- Houses a quadcopter's soft cell and carries its controller above.
- Datum: the floor plate's top face at the craft's centre, x left, y to the tail. A second plate lies at height 15 mm, upright walls at y = ±16.7.
- Cell: 35 x 18 x 8 mm, 10.4 g, x from -21.5 to 13.5. It is pulled out toward -x by hand, and pushes with 4 N in a crash.
- A 1.5 mm rubber cord rises at x = -22.25, y = -5.6 and -0.4, and must hook on above.
- Screws 1.7 x 6 mm come through the 1.6 mm floor at (6, ±11.3).
- Four arms, 1.6 mm thick, stand on the diagonals from radius 15.5 mm and need holding upright until the top plate is on.
- Controller: 22 x 31 x 0.8 mm, on 1.5 mm foam. It is 22 mm wide to y = ±9.3 and 20 mm from y = ±10.3 outward, to pass between the arms. A USB plug with a 10.6 x 8.5 mm grip pushes at its +x edge. Two 1.2 mm supply leads leave toward -x at y = 0.7 and 3.3.
- 10,000 a year.

So many small holding features in one piece call for moulding, and 10,000 a year repays the tool. Polyamide 6 is tough and springy enough for the jaws.

The bay is 18.8 x 8.5 mm inside, with 0.9 mm walls and roof and 0.5 degrees of draft. The walls end at x = -16 and the roof at -19.5, so fingers can pinch the cell. The mouth flares to guide it in.

The cord hooks over a post on the roof. A window below its nose lets the two mould halves form it without a slide.

At each arm, a slot 1.54 mm wide grips the 1.6 mm sheet, with a 45 degree lead-in from above.

Four stops, 0.3 mm from the controller's edges, take the USB plug's push and pull, which foam alone would not. The roof is notched 11.2 mm wide for the plug's grip. A comb with 1.05 mm gaps pinches the supply leads.

The screw bosses are cored from above to keep their walls even.

The model, in build123d:

```python
"""Battery tray. z = 0 is the top of the bottom plate."""

from build123d import *

SHEET = 1.6
ROOT_R = 15.5
CELL_L = 35
CELL_W = 18
CELL_H = 8
CELL_X = -4
BAND_D, BAND_Y, BAND_HALF = 1.5, -3, 2.6            # cord, middle, and from there to each strand
BAY_W, BAY_H, TRAY_WALL, TRAY_DRAFT, TRAY_COVE = CELL_W + 0.8, CELL_H + 0.5, 0.9, 0.5, 0.5
TRAY_H = BAY_H + TRAY_WALL
BAY_END = CELL_X + CELL_L / 2
MOUTH_X, FLARE_L, FLARE, EAVES_X = -16, 2, 0.6, -19.5       # the walls end short of the roof, so that fingers can pinch the cell
JAW_R, JAW_W, JAW_GRIP, JAW_LEAD = 18.3, 1.3, 0.03, 0.4     # jaws that pinch each arm's root and hold it upright
USB_NOTCH_X, USB_NOTCH_W = 12, 11.2                 # clears the 10.6 x 8.5 grip of a USB micro B plug
STOP_Y, STOP_L, STOP_T, STOP_PLAY = 7.6, 3, 1, 0.3  # stops that take the push and pull of that plug
HOOK_X, HOOK_T, HOOK_H, NOSE_L, NOSE_W, NOSE_SHUT = -16.6, 1.6, 1.7, 1.3, 2, 0.2      # the face that the band bears on, and the nose over it
COMB_L, COMB_T, COMB_H, COMB_GAP = 2, 1, 4.2, 1.05  # grips the supply leads
TRAY_SCREW_D = 1.7
TRAY_SCREWS = [(6, side * 11.3) for side in (-1, 1)]
TRAY_BOSS_D, PILOT_D, PILOT_L, BOSS_CORE_D = 3.4, 1.35, 5, 1.8
BOARD_T = 0.8
FOAM_PAD = (20, 3.5, 1.5)
FC_W = 22
SUPPLY_PADS = ((-9.2, 0.7), (-9.2, 3.3))            # plus, minus
UP = (Align.CENTER, Align.CENTER, Align.MIN)


def rounded(corners):
    """A flat shape through corners (x, y, radius)."""
    with BuildSketch() as shape:
        with BuildLine():
            Polyline([corner[:2] for corner in corners], close=True)
        make_face()
        for x, y, radius in corners:
            if radius:
                fillet(shape.vertices().sort_by_distance((x, y, 0))[0], radius)
    face = shape.face()
    return face if face.normal_at().Z > 0 else -face


def hook_window():
    """The room under the hook's nose, which runs down through the roof so that the mould can form it."""
    with BuildPart() as window:
        for z, more in ((BAY_H, NOSE_SHUT), (TRAY_H + HOOK_H, 0)):
            with BuildSketch(Plane.XY.offset(z)):
                with Locations((HOOK_X, BAND_Y)):
                    Rectangle(NOSE_L + more, NOSE_W + 2 * more, align=(Align.MIN, Align.CENTER))
        loft()
    return window.part


def boss_holes():
    """A pilot hole from below, and a wider core from above that keeps the boss's wall even."""
    with BuildPart() as holes:
        with Locations(*TRAY_SCREWS):
            Cylinder(PILOT_D / 2, PILOT_L, align=UP)
            Cone(TRAY_SCREW_D / 2 + 0.05, PILOT_D / 2, 0.4, align=UP)
            with Locations((0, 0, PILOT_L)):
                Cone(BOSS_CORE_D / 2 - 0.05, BOSS_CORE_D / 2, TRAY_H - PILOT_L, align=UP)
    return holes.part


inner, outer, end, stop_x = BAY_W / 2, BAY_W / 2 + TRAY_WALL, BAY_END + TRAY_WALL, FC_W / 2 + STOP_PLAY
outside = [(end, outer, 2), (MOUTH_X + FLARE_L, outer, 2), (MOUTH_X, outer + FLARE, 0.3)]
inside = [(MOUTH_X, inner + FLARE, 0.3), (MOUTH_X + FLARE_L, inner, 3), (BAY_END, inner, 1.1)]
eaves = [(USB_NOTCH_X, USB_NOTCH_W / 2, 0.5), (end, USB_NOTCH_W / 2, 0), *outside[:2], (MOUTH_X, outer + FLARE, 0), (EAVES_X, outer + FLARE, 2)]
around = lambda half: [*half, *((x, -y, radius) for x, y, radius in reversed(half))]
((_, plus), (_, minus)), tooth = SUPPLY_PADS, (COMB_GAP + COMB_T) / 2
with BuildPart() as tray:
    # Walls and screw bosses
    with BuildSketch(Plane.XY.offset(BAY_H)):
        add(rounded(around(outside + inside)))
        for x, y in TRAY_SCREWS:
            with Locations((x, y)):
                Circle(TRAY_BOSS_D / 2)
            with Locations((x, (y + y / abs(y) * outer) / 2)):
                Rectangle(TRAY_BOSS_D, abs(y) - outer)
    extrude(amount=-BAY_H, taper=TRAY_DRAFT)
    # Roof, with a pair of jaws at each arm
    with BuildSketch(Plane.XY.offset(BAY_H)):
        add(rounded(around(eaves)))
        with Locations(*TRAY_SCREWS):
            RectangleRounded(TRAY_BOSS_D + 0.4, TRAY_BOSS_D + 0.4, 1)
        with PolarLocations(ROOT_R, 4, start_angle=45):
            RectangleRounded(2 * (JAW_R - ROOT_R), SHEET + 2 * JAW_W, 0.5)
    extrude(amount=TRAY_WALL)
    for z, height, taper in ((BAY_H, TRAY_WALL, 0), (TRAY_H - JAW_LEAD, JAW_LEAD, -45)):
        with BuildSketch(Plane.XY.offset(z)):
            with PolarLocations(JAW_R, 4, start_angle=45):
                Rectangle(2 * (JAW_R - ROOT_R + 0.05), SHEET - 2 * JAW_GRIP)
        extrude(amount=height, taper=taper, mode=Mode.SUBTRACT)
    # Coves between the long walls and the roof
    with BuildSketch(Plane.YZ.offset(BAY_END)):
        with Locations((0, BAY_H)):
            Rectangle(BAY_W + TRAY_WALL, TRAY_COVE, align=(Align.CENTER, Align.MAX))
            RectangleRounded(BAY_W + 0.1, BAY_H, TRAY_COVE, align=(Align.CENTER, Align.MAX), mode=Mode.SUBTRACT)
    extrude(amount=MOUTH_X + FLARE_L + TRAY_COVE - BAY_END)
    # Stops for the controller, and the comb for its supply leads
    with BuildSketch(Plane.XY.offset(TRAY_H)):
        with GridLocations(2 * stop_x + STOP_T, 2 * STOP_Y, 2, 2):
            RectangleRounded(STOP_T, STOP_L, 0.3)
    extrude(amount=FOAM_PAD[2] + BOARD_T, taper=2)
    with BuildSketch(Plane.XY.offset(TRAY_H)):
        for y, width in ((plus - tooth, COMB_T), ((plus + minus) / 2, minus - plus - COMB_GAP), (minus + tooth, COMB_T)):
            with Locations((-stop_x - COMB_L / 2, y)):
                RectangleRounded(COMB_L, width, 0.3)
    extrude(amount=COMB_H, taper=TRAY_DRAFT)
    # Hook for the band
    with BuildSketch(Plane.XY.offset(TRAY_H)):
        with Locations((HOOK_X - HOOK_T / 2, BAND_Y)):
            RectangleRounded(HOOK_T, 2 * BAND_HALF - BAND_D, 0.7)
    extrude(amount=HOOK_H + TRAY_WALL)
    with Locations((HOOK_X + NOSE_L / 2, BAND_Y, TRAY_H + HOOK_H)):
        Box(NOSE_L, NOSE_W, TRAY_WALL, align=UP)
    add(hook_window(), mode=Mode.SUBTRACT)
    add(boss_holes(), mode=Mode.SUBTRACT)

result = tray.part
```
